Between a turning M12 screw and a stranded conductor goes a piece that spreads the force and spares the strands. The screw ends in a flat 12 mm shoulder with a 6 mm pin, 2.8 mm long, whose end is spread to 8.4 mm at 45° to hold this piece loosely. The push is 8.3 kN. The conductor, 95 to 300 mm², lies along a flat copper tongue 36 mm wide, inside a metal frame 37 mm wide and 30 mm long. The piece must travel down the frame without turning, and it should keep round conductors near the middle. Indoor use; six per switch and 120,000 a year.

The screw's shoulder bears on a small ring: 8,300 N / 82 mm² = 101 MPa, rubbing as it turns. I stamp the pad from 3 mm C45 and harden it.

A flat 18 mm wide takes the screw. On each side a wing bends 30° towards the cable, so the pad forms a shallow trough that centres the strands. Over the wings it measures 35.9 mm, about half a millimetre clear of the frame on each side, and the frame stops it from turning. It is 28 mm long, which uses nearly the whole frame.

The hole is 6.3 mm, countersunk to 9.3 mm on the cable side. The spread pin sits inside it, 0.2 mm below the face, and cannot cut the strands. Two shallow grooves lie across the cable face, 10 mm either side of the hole.

The model, in OpenSCAD:

```openscad
// Pressure pad.

$fn = 96;

pad_t = 3;
pad_l = 28;
pad_flat = 18;
pad_r = 4.5;
pad_angle = 30;
pad_wing = 6;
pad_hole = 6.3;
pad_sink = 9.3;
pad_groove = [12, 1];
pad_groove_y = 10;
groove_depth = 0.2;

eps = 0.01;

// A symmetric section of bent strip, whose flat middle has its underside at the height 0
// and whose wings are bent down by the angle.
module bent_section(flat, angle, wing, radius, thick) {
    steps = 16;
    centre = [flat / 2, -radius];
    run = wing * [cos(angle), -sin(angle)];
    under = [for (i = [0 : steps])
        let (a = angle * i / steps) centre + radius * [sin(a), cos(a)]];
    top = [for (i = [steps : -1 : 0])
        let (a = angle * i / steps) centre + (radius + thick) * [sin(a), cos(a)]];
    half = concat(under, [under[steps] + run, top[0] + run], top);

    polygon(concat(
        half,
        [for (i = [len(half) - 1 : -1 : 0]) [-half[i][0], half[i][1]]]
    ));
}

module pad() {
    difference() {
        rotate([90, 0, 0])
            linear_extrude(pad_l, center = true)
                bent_section(pad_flat, pad_angle, pad_wing, pad_r, pad_t);

        // screw hole, with a 90 degree countersink in the underside
        translate([0, 0, -eps]) {
            cylinder(h = pad_t + 2 * eps, d = pad_hole);
            cylinder(h = pad_sink / 2 + eps, r1 = pad_sink / 2 + eps, r2 = 0);
        }

        // grooves in the underside
        for (y = [-pad_groove_y, pad_groove_y])
            translate([-pad_groove[0] / 2, y - pad_groove[1] / 2, -eps])
                cube([pad_groove[0], pad_groove[1], groove_depth + eps]);
    }
}

pad();
```
